Wanted: the top of a two-jaw gripper, which shields the drive from chips and coolant and keeps the jaws in their guide. Datum: centre of its underside, z up, mm.
- Each jaw slides along x on the floor at z 0. Flange: 22.8 wide, 4.95 high, 33.7 long, reaching x 38.5. Neck: 13.92 wide, up to z 13.4, reaching x 37.5. Pad: 16 x 9.6, up to z 16.5, centre at x 20.8 to 24; a later version needs 18 to 24.
- Fingers sweep above z 16.5.
- A long finger tips each jaw with 28 N·m about y.
- Between the jaws a wedge, 5.9 high, rises to z 13.2 and sinks by 7 to close them. Its two keys, 2.22 thick and 18.4 across, need guiding against 754 N along x.
- Body below, 83 x 40: M4 threads at ±32.5/±15.2 and 0/±15.2; 3 mm dowels at 14.5/15.2 and -12.5/-15.2.
- M4 mounting screws pass at ±23.5/±15; 4 mm switches slide in at ±5/±17.5.
- M3 purge port in front.
- 800 pieces yearly.

The jaws try to tip out, so this piece is a guide first and a lid second. I mill it from 7075-T6 bar, guide first, and hard anodise it for wear.

The guide is stepped. Ledges at z 5 hold the flange down with 0.05 of play, and a channel 14 wide steers the neck. Each ledge bears on 3.3 of the flange. The 28 N·m over an arm of about 22 puts 1,290 N on half the flange's length, or 12 MPa on average and 23 at its end. A 0.9 chamfer on the ledges clears the root between flange and neck.

Above the channel, 2.5 of metal remains, with windows 22.4 x 10 that also suit the longer travel. The necks close them from below with a gap of 0.1, and purge air enters beside the flange. Keyways 2.3 wide guide the wedge. With the jaws shut, only 0.9 of the keys' height is still in them: 754 N on twice 1.8 mm² is 210 MPa, under half of the alloy's yield of about 500. That holds, but it is the spot to watch for wear. The top is at z 16, 0.5 under the fingers, and the screw heads sit in pockets 7 deep.

The model, in CadQuery:

```python
"""Cover."""

from math import radians, tan
import cadquery as cq

LENGTH = 83
WIDTH = 40
COVER_H = 16
CORNER_Y, CORNER_ANGLE = 3, 30
CORNER_X = CORNER_Y / tan(radians(CORNER_ANGLE))
SIDE_CHAMFER, END_CHAMFER = 3, 1.5
PITCH = {2: 0.4, 3: 0.5, 4: 0.7, 5: 0.8}
CLEARANCE = {3: 3.4, 4: 4.5, 5: 5.5}
POINT_ANGLE, LEAD_IN, THREAD_LEAD = 140, 0.3, 0.1
REAM_STOCK, REAM_OVERRUN = 0.2, 1
TAP_LEAD, TAP_ROOM = 2.5, 1.5  # pitches: every thread's depth is full thread; the tap's lead and room for its chips lie beyond
KEYWAY_L = 20.8
KEYWAY_W = 2.3
PORT_X = 17
PURGE_Z = 4
PURGE_THREAD = 4
PURGE_D = 1.5
MOUNT_X = 23.5
MOUNT_Y = 15
MOUNT_CBORE_D = 7.4
MOUNT_HOLE_D = 4.3
MOUNT_CBORE_H = 7
DOWEL_SOCKET_D, DOWEL_SOCKET = 3.02, 4.5  # the cover slips over the dowels
COVER_DOWEL_X = 12.5
DOWEL_OFFSET = 2  # one dowel stands aside, so that the cover goes on one way only
COVER_SCREW_X, COVER_SCREW_Y, SCREW_POCKET_W, SCREW_POCKET_H = 32.5, 15.2, 8, 7
GROOVE_X = 5
GROOVE_Y = 17.5
GROOVE_W = 5
JAW_X = 24  # pad centre, open
PAD_L = 16
PAD_W = 9.6
PAD_R = 2.5
WINDOW_PLAY, WINDOW_TRAVEL = 0.2, 6  # the cover also serves the long-stroke version
WINDOW_L = PAD_L + WINDOW_TRAVEL + 2 * WINDOW_PLAY
WINDOW_X = JAW_X - WINDOW_TRAVEL / 2
CHANNEL_L, CHANNEL_W, CHANNEL_H, CHANNEL_R = 75.6, 14, 13.5, 3.5
LEDGE_L, LEDGE_W, LEDGE_H, LEDGE_R = 77.6, 23.6, 5, 2.5  # each ledge holds the flange down on 3.3 of its width, and on 3.2 beside the end relief
LEDGE_CHAMFER = 0.9  # clears the jaw's root, which keeps its grinding stock
END_RELIEF_L, END_RELIEF_W, END_RELIEF_H, END_RELIEF_R = 5.5, 16, 0.3, 1.1  # between the ledges, over the flange's unground end
END_RELIEF_X = (LEDGE_L - END_RELIEF_L) / 2
SIDES = (1, -1)
MOUNTS = [(i * MOUNT_X, j * MOUNT_Y) for i in SIDES for j in SIDES]
CORNER_SCREWS = [(i * COVER_SCREW_X, j * COVER_SCREW_Y) for i in SIDES for j in SIDES]
MIDDLE_SCREWS = [(0, j * COVER_SCREW_Y) for j in SIDES]
GROOVES = [(i * GROOVE_X, j * GROOVE_Y) for i in SIDES for j in SIDES]
COVER_DOWELS = [(COVER_DOWEL_X + DOWEL_OFFSET, COVER_SCREW_Y), (-COVER_DOWEL_X, -COVER_SCREW_Y)]
DOWN = (0, 0, -1)
FRONT = (0, -1, 0)


def hole(d, depth, lead=0, point=False):
    """A cutter for a hole down from the origin, with a 45 degree lead-in and the drill's point."""
    r = d / 2
    profile = [(0, 0), (r + lead, 0)]
    if lead:
        profile.append((r, -lead))
    profile.append((r, -depth))
    profile.append((0, -depth - (r / tan(radians(POINT_ANGLE / 2)) if point else 0)))
    return cq.Workplane("XZ").polyline(profile).close().revolve(360, (0, 0, 0), (0, 1, 0))


def tap_depth(m, full):
    """How deep the tap's tip goes, for that depth of full thread."""
    return full + TAP_LEAD * PITCH[m]


def drill_depth(m, full):
    return tap_depth(m, full) + TAP_ROOM * PITCH[m]


def tapped(m, full):
    """A cutter for a thread, and its tap drill's hole beyond it."""
    return hole(m, tap_depth(m, full), THREAD_LEAD).union(
        hole(m - PITCH[m], drill_depth(m, full), point=True)
    )


def reamed(d, depth):
    """A cutter for a blind reamed hole, and its pilot hole beyond it."""
    return hole(d, depth, LEAD_IN).union(
        hole(round(d - REAM_STOCK, 1), depth + REAM_OVERRUN, point=True)
    )


def drill(body, cutter, points, out):
    """Cut into the face that looks toward out, at each point."""
    for point in points:
        place = cq.Location(cq.Plane(point, (1, 0, 0), out))
        body = body.cut(cq.Workplane(obj=cutter.val().moved(place)))
    return body


def top_outline():
    """The cover's plan, with its corners cut."""
    x, y = LENGTH / 2, WIDTH / 2
    half = [(x, CORNER_Y - y), (x, y - CORNER_Y), (x - CORNER_X, y), (CORNER_X - x, y)]
    return half + [(-u, -v) for u, v in half]


def open_slots(places, width, z=0):
    """Outlines of round-ended slots that run from each place out through the nearer long face."""
    slots = cq.Workplane("XY", origin=(0, 0, z))
    for x, y in places:
        out = WIDTH / 2 if y > 0 else -WIDTH / 2
        slots = slots.moveTo(x, out).slot2D(2 * abs(out - y) + width, width, 90)
    return slots


def root_edges(body, z):
    """The edges at which openings leave the level face at that height."""
    faces = body.faces("|Z").filter(lambda f: abs(f.Center().z - z) < 1e-3).vals()
    return body.newObject([edge for face in faces for wire in face.innerWires() for edge in wire.Edges()])


cover = cq.Workplane("XY").polyline(top_outline()).close().extrude(COVER_H)

# chamfers along the sides and across the ends
for plane, span, size in (("YZ", WIDTH, SIDE_CHAMFER), ("XZ", LENGTH, END_CHAMFER)):
    x = span / 2
    section = (
        cq.Workplane(plane)
        .polyline([
            (-x, 0), (x, 0), (x, COVER_H - size),
            (x - size, COVER_H), (size - x, COVER_H), (-x, COVER_H - size),
        ])
        .close()
        .extrude(LENGTH, both=True)
    )
    cover = cover.intersect(section)

# stepped jaw guide, with lead-ins
ledge = cq.Workplane("XY").rect(LEDGE_L, LEDGE_W).extrude(LEDGE_H).edges("|Z").fillet(LEDGE_R)
channel = cq.Workplane("XY").rect(CHANNEL_L, CHANNEL_W).extrude(CHANNEL_H).edges("|Z").fillet(CHANNEL_R)
cover = cover.cut(ledge).cut(channel)
for level, size in ((0, LEAD_IN), (LEDGE_H, LEDGE_CHAMFER)):
    cover = root_edges(cover, level).chamfer(size)
end_reliefs = (
    cq.Workplane("XY", origin=(0, 0, LEDGE_H))
    .rarray(2 * END_RELIEF_X, 1, 2, 1)
    .rect(END_RELIEF_L, END_RELIEF_W)
    .extrude(END_RELIEF_H)
    .edges("|Z")
    .fillet(END_RELIEF_R)
)
cover = cover.cut(end_reliefs)

# keyways for the wedge's head, with a lead-in
keyway = cq.Workplane("XY").slot2D(KEYWAY_L, KEYWAY_W, 90).extrude(CHANNEL_H)
keyway_lead = (
    cq.Workplane("XY", origin=(0, 0, LEDGE_H))
    .slot2D(KEYWAY_L + 2 * LEAD_IN, KEYWAY_W + 2 * LEAD_IN, 90)
    .workplane(offset=LEAD_IN)
    .slot2D(KEYWAY_L, KEYWAY_W, 90)
    .loft(ruled=True)
)
cover = cover.cut(keyway).cut(keyway_lead)

# windows, with lead-ins that clear the pads' roots
windows = (
    cq.Workplane("XY", origin=(0, 0, CHANNEL_H))
    .rarray(2 * WINDOW_X, 1, 2, 1)
    .rect(WINDOW_L, PAD_W + 2 * WINDOW_PLAY)
    .extrude(COVER_H)
    .edges("|Z")
    .fillet(PAD_R + WINDOW_PLAY)
)
cover = cover.cut(windows)
cover = root_edges(cover, CHANNEL_H).chamfer(LEAD_IN)

# screw pockets, switch grooves and holes
screws = CORNER_SCREWS + MIDDLE_SCREWS
cover = (
    cover
    .cut(open_slots(screws, SCREW_POCKET_W, COVER_H).extrude(-SCREW_POCKET_H))
    .cut(open_slots(GROOVES, GROOVE_W).extrude(COVER_H))
    .cut(cq.Workplane("XY").pushPoints(screws).circle(CLEARANCE[4] / 2).extrude(COVER_H - SCREW_POCKET_H))
    .copyWorkplane(cq.Workplane("XY", origin=(0, 0, COVER_H)))
    .pushPoints(MOUNTS)
    .cboreHole(MOUNT_HOLE_D, MOUNT_CBORE_D, MOUNT_CBORE_H)
)
cover = drill(cover, reamed(DOWEL_SOCKET_D, DOWEL_SOCKET), [(x, y, 0) for x, y in COVER_DOWELS], DOWN)

# purge port
purge = tapped(3, PURGE_THREAD).union(hole(PURGE_D, (WIDTH - LEDGE_W) / 2))
cover = drill(cover, purge, [(-PORT_X, -WIDTH / 2, PURGE_Z)], FRONT)

result = cover
```
